Background: a drone's batteries are strapped to a loose plate on the bench, then pushed into the aircraft and locked by hand. Datum: the middle of the slide, x across, y toward the rear; the plate enters from -y.

- Packs: up to 130 x 210 mm and 5 kg together, landing at 3 g; straps up to 22 mm wide.
- Two grooved guides, y -66 to +66. Groove walls 158.6 mm apart, groove 2.3 mm high. Their lips leave 150 mm between them.
- The plate must stop against the guides' ends at y -66.
- Past these ends, low runners level with the groove's floor carry the plate on to y ±106, and end in keepers whose holes take the plungers' pins.
- Two M6 ring-pull plungers at x ±82, y -113 lock it.
- Something at each end to tie a pull strap to.
- Length within the tray's 242 mm; light; outdoors.
- 300 a year.

The groove sets the thickness: 2 mm carbon-epoxy sheet, booked as phenolic laminate, with 0.3 mm of play in height and at each side of a 158 mm body. It is routed flat.

In front of the guides the plate widens to shoulders 166 mm across, which meet the guides' ends, and to ears 180 mm across for the plungers. A relief circle in each inner corner removes the cutter's radius, so the shoulder seats squarely.

Straps need choice, because packs differ. Five rows of slots, 25 x 3.5 mm and 8.6 mm apart, let a strap sit close to any pack, and they save weight. Where five slots line up, 115 mm of plate remains along the length. At 3 g, 147 N × 150 mm / 8 = 2.8 N m on 77 mm³ is 36 MPa.

A 19 mm slot near each end takes a pull strap. At 240 mm long, the plate stays just inside the tray.

CAD program (CadQuery, mm):

```python
"""Battery plate."""

import cadquery as cq

PLATE_T = 2
GUIDE_L = 132
CARRIER_W = 158
CARRIER_L = 240
CARRIER_R = 8
CARRIER_SHOULDER, CARRIER_EAR, CARRIER_RELIEF = 83, 90, 1.6
SLOT, SLOT_PITCH, SLOT_OUTER, SLOT_ROW = (25, 3.5), 8.6, 70, 44
PULL_SLOT, PULL_Y = (19, 3.5), 107
PLUNGER_X = 82
PLUNGER_Y = -113
PLUNGER_THREAD = 6
SIDES = (-1, 1)


w, end, stop = CARRIER_W / 2, CARRIER_L / 2, -GUIDE_L / 2
slots = [(s * (SLOT_OUTER - k * SLOT_PITCH), row * SLOT_ROW) for row in range(-2, 3) for s in SIDES for k in range(8 if abs(row) == 2 else 7)]

# right half, bottom to top
plate = (
    cq.Workplane("XY")
    .moveTo(0, -end)
    .lineTo(CARRIER_EAR, -end)
    .lineTo(CARRIER_EAR, PLUNGER_Y + 7)
    .lineTo(CARRIER_SHOULDER, PLUNGER_Y + 22)
    .lineTo(CARRIER_SHOULDER, stop)
    .lineTo(w, stop)
    .threePointArc((w - CARRIER_RELIEF, stop + CARRIER_RELIEF), (w, stop + 2 * CARRIER_RELIEF))  # lets the shoulder meet the guide
    .lineTo(w, end)
    .lineTo(0, end)
    .close()
    .extrude(PLATE_T)
)
for x, y, radius in [
    (CARRIER_EAR, -end, CARRIER_R - 2),
    (CARRIER_EAR, PLUNGER_Y + 7, CARRIER_R),
    (CARRIER_SHOULDER, PLUNGER_Y + 22, CARRIER_R),
    (CARRIER_SHOULDER, stop, 0.5),
    (w, end, CARRIER_R),
]:
    plate = plate.edges("|Z").edges(cq.selectors.NearestToPointSelector((x, y, PLATE_T / 2))).fillet(radius)

plate = plate.mirror("YZ", union=True)

plate = (
    plate.pushPoints(slots)
    .slot2D(*SLOT, angle=90)
    .cutThruAll()
    .pushPoints([(0, s * PULL_Y) for s in SIDES])
    .slot2D(*PULL_SLOT)
    .cutThruAll()
    .pushPoints([(s * PLUNGER_X, PLUNGER_Y) for s in SIDES])
    .circle(PLUNGER_THREAD / 2 + 0.1)
    .cutThruAll()
)

result = plate
```
